A cable chain follows a carriage, and its moving end has to be carried from the carriage's upright post. The post is 120 mm square. Take the corner between its outer face and its right side as datum. The chain is 150 mm wide and runs to the right, its centre line 85 mm outside the outer face. Two M6 screws hold it from below, 130 mm right of the post's side and 50 mm either side of that centre line. A second chain runs beneath, its top 9.5 mm below this one's underside. On the post's right side, M8 bolts stand 35 and 90 mm inward of the outer face, 85.5 mm above the chain's underside. Chain and leads weigh and tug with about 150 N each way. Twelve a year.

The chain lies outside the post while the bolts are on its side, so the bracket must reach outward and then turn under the chain. One folded piece of 5 mm S235 does both, with no weld.

The floor is 160 mm wide, 5 mm more than the chain on each edge, and reaches 155 mm from the post's side. Two 6.6 mm holes take the chain's screws. Even button heads, 3.3 mm high, leave with the 5 mm floor only 1.2 mm above the chain beneath. That is too little: at the screws, 150 N bends floor and upright down by about 0.8 mm, before the arm twists, and half a degree of error in the fold is another 1.1 mm. The drawn holes must therefore be countersunk from below, before folding, for flush M6 screws; that leaves 4.5 mm. At the fold, 150 N x 130 mm on 160 x 5 mm gives about 29 MPa.

The upright continues the post's side plane. Only an arm 40 mm high runs back along the post to the two 9 mm bolt holes. This arm is the weakest place. A tug toward the post bends it over the post's edge with 150 x 85 N·mm, and tug and weight together twist it; at the worst I reckon about 180 MPa against a yield of 235. A tug away from the post lifts it off as far as the first bolt and bends it there with 150 x 120 N·mm, about 139 MPa across the hole; tug and weight then twist it against each other, and the sum stays below 180.

The blank is laser-cut with all its holes, folded once to a 5 mm inside radius, and painted.

CAD program (build123d, mm):

```python
"""Outer right bracket, drawn where it stands in the machine.

X runs to the right, Y inward and Z up. The post's corner is at x = 60, y = -1080, and the chain's underside at z = 504.5.
"""

import math
from build123d import *

TRAY_T = 2
TRAY_Z = 182
POST = 120
CHAIN_W = 150
CHAIN_H = 55
CHAIN_Y = -1165
CHAIN_R = {"outer": 160, "inner": 100}
CHAIN_FLOOR = {"outer": TRAY_Z + TRAY_T + 0.5, "inner": TRAY_Z + TRAY_T + CHAIN_H + 1}
CHAIN_SCREW_X = 190
BRACKET_T, BRACKET_R, BRACKET_L, BRACKET_H, BRACKET_BOLT_Z, BRACKET_BOLT_Y = 5, 5, 215, 100, 590, (-1045, -990)
X, Y, Z = Vector(1, 0, 0), Vector(0, 1, 0), Vector(0, 0, 1)
CUT = Mode.SUBTRACT
CLEAR = {4: 4.5, 5: 5.5, 6: 6.6, 8: 9, 10: 11, 12: 13.5, 14: 16, 20: 22}
POINT = 118  # of the drills


def sin(degrees):
    return math.sin(math.radians(degrees))


def cos(degrees):
    return math.cos(math.radians(degrees))


def tan(degrees):
    return math.tan(math.radians(degrees))


def span(a, b):
    """Slope, in degrees, of the line from a to b."""
    return math.degrees(math.atan2(b[1] - a[1], b[0] - a[0]))


def reach(a, length, angle):
    return a[0] + length * cos(angle), a[1] + length * sin(angle)


HOLES = []  # the hole table of the piece last built
PLANES = {"X": Plane.YZ, "Y": Plane.XZ, "Z": Plane.XY}
ON_END = (Align.CENTER, Align.CENTER, Align.MIN)


def outline(*corners):
    """A polygon; a third number rounds that corner."""
    with BuildSketch() as sketch:
        with BuildLine():
            Polyline(*[c[:2] for c in corners], close=True)
        make_face()
        for x, y, radius in (c for c in corners if len(c) == 3):
            fillet(sketch.vertices().sort_by_distance((x, y, 0))[0], radius)
    return sketch.sketch


def folded(line, thickness, radius):
    """Section of bent sheet; the metal lies to the left of the line."""
    headings = [span(a, b) for a, b in zip(line, line[1:])]
    turns = [(b - a + 180) % 360 - 180 for a, b in zip(headings, headings[1:])]
    face, back = [line[0]], [reach(line[0], thickness, headings[0] + 90)]
    for corner, heading, turn in zip(line[1:], headings, turns):
        face.append((*corner, radius + thickness * (turn > 0)))
        back.append((*reach(corner, thickness / cos(turn / 2), heading + turn / 2 + 90), radius + thickness * (turn < 0)))
    return outline(*face, line[-1], reach(line[-1], thickness, headings[-1] + 90), *back[::-1])


def both(half):
    return -half, half


def prism(sketch, axis, extent, mode=Mode.ADD):
    """Extrudes along an axis a sketch in (y, z), (x, z) or (x, y)."""
    way = {"X": X, "Y": Y, "Z": Z}[axis]
    extrude(sketch.moved(Location(way * extent[0]) * PLANES[axis].location), amount=extent[1] - extent[0], dir=way, mode=mode)


def facing(point, way):
    return Plane(origin=point, z_dir=way).location


def rod(d, points, way, length, mode=Mode.ADD):
    with Locations(*[facing(p, way) for p in points]):
        Cylinder(d / 2, length, align=ON_END, mode=mode)


def drill(d, points, way, depth, blind=False, kind="drill", **more):
    """Holes from points on the surface; a blind one ends in the drill's point."""
    rod(d, points, way, depth, CUT)
    if blind:
        with Locations(*[facing(Vector(p) + way * depth, way) for p in points]):
            Cone(d / 2, 0, d / 2 / tan(POINT / 2), align=ON_END, mode=CUT)
    HOLES.extend(dict(kind=kind, d=d, at=tuple(p), way=tuple(way), depth=depth, blind=blind, **more) for p in points)


def chain_seat(nest):
    """Height of the underside of a chain's upper run."""
    return CHAIN_FLOOR[nest] + 2 * CHAIN_R[nest]


def bracket_section(nest, hand):
    floor = chain_seat(nest) - BRACKET_T
    return [(hand * POST / 2, BRACKET_BOLT_Z + 20), (hand * POST / 2, floor), (hand * BRACKET_L, floor)][::hand]


BRACKET_Y = (CHAIN_Y - CHAIN_W / 2 - 5, CHAIN_Y + CHAIN_W / 2 + 5, BRACKET_BOLT_Y[1] + 18)  # outer edge, inner edge, tip of the arm


def bracket_upright(nest):
    """Corners (y, z) of the upright, from the inner edge round to the outer."""
    outer, inner, tip = BRACKET_Y
    top, low = BRACKET_BOLT_Z + 20, chain_seat(nest) + BRACKET_H
    shoulder = [(inner - 25, top), (inner - 25 - (top - low), low)] if top - low > 20 else []
    return [(inner, BRACKET_BOLT_Z - 20), (tip, BRACKET_BOLT_Z - 20), (tip, top), *shoulder, (outer, low if shoulder else top, 15)]


nest = "outer"
hand = 1

outer, inner, tip = BRACKET_Y
seat = chain_seat(nest)
with BuildPart() as bracket:
    prism(folded(bracket_section(nest, hand), BRACKET_T, BRACKET_R), "Y", (outer, tip))
    prism(outline((outer, seat - BRACKET_T), (inner, seat - BRACKET_T), *bracket_upright(nest)), "X", both(BRACKET_L), Mode.INTERSECT)
    drill(CLEAR[8], [(hand * POST / 2, y, BRACKET_BOLT_Z) for y in BRACKET_BOLT_Y], X * hand, BRACKET_T)
    drill(CLEAR[6], [(hand * CHAIN_SCREW_X, CHAIN_Y + y, seat) for y in both(50)], -Z, BRACKET_T)

result = bracket.part
```
